- 100,000 a year, for a wind-up toy's motor.
- The part lets a hand-turned shaft wind a mainspring, then passes the spring's torque to the first gear as it runs down.
- Datum: the common axis; Z 0 is the gear's open face.
- Gear: bore 5.85 mm, from Z -4.2. A pocket from Z -2.8 to 0 has 12 saw teeth between radii 6.8 and 7.4 mm.
- Case bearing: 5.75 mm hole, Z -12.8 to -10.1. The shaft's head needs the hole below Z -11.4.
- Shaft: steel hexagon, 3 mm across flats, entering from the case side. It winds anticlockwise, seen from the lid; the gear's teeth stop the pawls the other way.
- Partition hole: 7.35 mm, Z 0.2 to 1.5. Lid hole: 7.25 mm, Z 9.9 to 11.6.
- Mainspring: 8 mm wide from Z 1.7, with a bent tab 0.22 mm thick at its inner end.
- Torque: 0.105 N m from the spring; a further 0.3 N m if the shaft is forced backwards.

The part must spring, slide and carry torque. Moulded acetal does all three, so pawls, journal and spring core become one piece.

- Two opposite pawls keep the load balanced. Each is 0.8 mm thick and 2.6 mm wide, with some 7 mm free. Winding pushes the tip 0.45 mm inward. The pawl stands 44° off the tangent there, so it bends 0.45/cos 44° = 0.63 mm: 1.5 × 0.8 × 0.63/7² = 1.5 % strain.
- Forced backwards with the spring full, each pawl is pressed along its length, on a line 4.85 mm from the axis. It takes 405/(2 × 4.85) = 42 N, or 20 MPa in compression.
- The sleeve is 5.5 mm at its end and widens by draft, which leaves about 0.2 mm of play in gear and case.
- The core is about 7 mm across. A slot 1 mm wide is open at the top, so the spring's tab slides in. It lies over a flat of the hexagon, where about 1.1 mm of wall remains.
- Only the last 7 mm of the hexagon hole grips, at 2.96 mm. The rest has draft, so the core pin pulls out and the shaft starts easily.

The model, in CadQuery:

```python
"""Ratchet hub. Sleeve on the arbor with two springy pawls, and the core that the mainspring winds on."""

import math
import cadquery as cq

DRAFT = 1.0
GRIP = 0.04
CASE_BACK, CASE_WALL, CASE_SEAM, FLOAT = -11.4, 1.3, 0.2, 0.2  # FLOAT is the end play at each face
CASE_FRONT = CASE_SEAM + CASE_WALL
HIGH = CASE_SEAM - FLOAT
ARBOR_FLATS = 3
HEX_SEAT = 7
SLEEVE_D, CORE_D, PAWL_LOW = 5.6, 7, -2.6  # the ratchet hub
RATCHET_R = 7.4
PAWLS, PAWL_T, PAWL_TIP, PAWL_ROOT = 2, 0.8, -30, cq.Vector(4.3, 4.4)
SPRING_HOOK = 0.8
SPRING_SLOT = 1
CUP_TOP = 10.7
LID_T = 0.9


def polar(reach, angle):
    return cq.Vector(reach * math.cos(math.radians(angle)), reach * math.sin(math.radians(angle)))


def lean(length, angle=DRAFT):
    """What a drafted face gains over that length."""
    return length * math.tan(math.radians(angle))


def post(at, d, start, end, taper=0.8 * DRAFT):
    """A round post along Z that is d across at its end and grows toward its start."""
    height = abs(end - start)
    cone = cq.Solid.makeCone(
        d / 2 + lean(height, taper), d / 2, height, cq.Vector(*at, start), cq.Vector(0, 0, end - start)
    )
    return cq.Workplane(obj=cone)


def six_sided(at, levels):
    """A loft through hexagons, each given as its Z and its width across flats."""
    z, flats = levels[0]
    body = cq.Workplane("XY", origin=(*at, z)).polygon(6, flats / math.cos(math.pi / 6))
    for level, flats in levels[1:]:
        body = body.workplane(offset=level - z).polygon(6, flats / math.cos(math.pi / 6))
        z = level
    return body.loft(ruled=True)


def hex_bore(flats, mouth, floor):
    """A press seat for hexagon bar; a lead-in, and in a deep hole a drafted length, come before it."""
    way, approach = math.copysign(1, floor - mouth), max(abs(floor - mouth) - HEX_SEAT, 0.5)
    return six_sided((0, 0), [(mouth, flats + max(2 * lean(approach, 0.7 * DRAFT), 0.25)), (mouth + way * approach, flats - GRIP), (floor, flats - GRIP)])


def rib(a, b, thickness, root, tip, taper=0.6 * DRAFT):
    """A drafted wall from a to b that stands on Z = root and is that thick at Z = tip."""
    a, b, grow = cq.Vector(*a), cq.Vector(*b), 2 * lean(abs(root - tip), taper)
    length = (b - a).Length
    middle = (a + b) * 0.5
    return (
        cq.Workplane(cq.Plane((middle.x, middle.y, root), b - a, (0, 0, 1)))
        .rect(length + grow, thickness + grow)
        .workplane(offset=tip - root)
        .rect(length, thickness)
        .loft(ruled=True)
    )


tip = polar(RATCHET_R - 0.15, PAWL_TIP + 0.6)
across = cq.Vector(0, 0, 1).cross((PAWL_ROOT - tip).normalized()) * PAWL_T
slot_end = PAWL_ROOT + across * 1.2
slot_middle = slot_end * 0.75
pawl = (
    cq.Workplane("XY", origin=(0, 0, PAWL_LOW))
    .polyline([tip, PAWL_ROOT, PAWL_ROOT + across, tip + across])
    .close()
    .extrude(HIGH - PAWL_LOW)
)
pawl = pawl.union(
    cq.Workplane(cq.Plane((slot_middle.x, slot_middle.y, PAWL_LOW), slot_end, (0, 0, 1)))
    .slot2D(2 * (slot_end - slot_middle).Length + 2, 2)
    .extrude(HIGH - PAWL_LOW)
)

hub = post((0, 0), SLEEVE_D - 0.1, PAWL_LOW, CASE_BACK, 0.6 * DRAFT)
hub = hub.union(post((0, 0), CORE_D - 0.1, PAWL_LOW, CUP_TOP + LID_T, 0.7 * DRAFT))
for i in range(PAWLS):
    hub = hub.union(pawl.rotate((0, 0, 0), (0, 0, 1), i * 360 / PAWLS))
hub = hub.cut(hex_bore(ARBOR_FLATS, CASE_BACK, CUP_TOP + LID_T))
hub = hub.cut(rib((-SPRING_SLOT / 2, CORE_D / 2 - SPRING_HOOK), (-SPRING_SLOT / 2, CORE_D), SPRING_SLOT, CUP_TOP + 2, CASE_FRONT))

result = hub
```
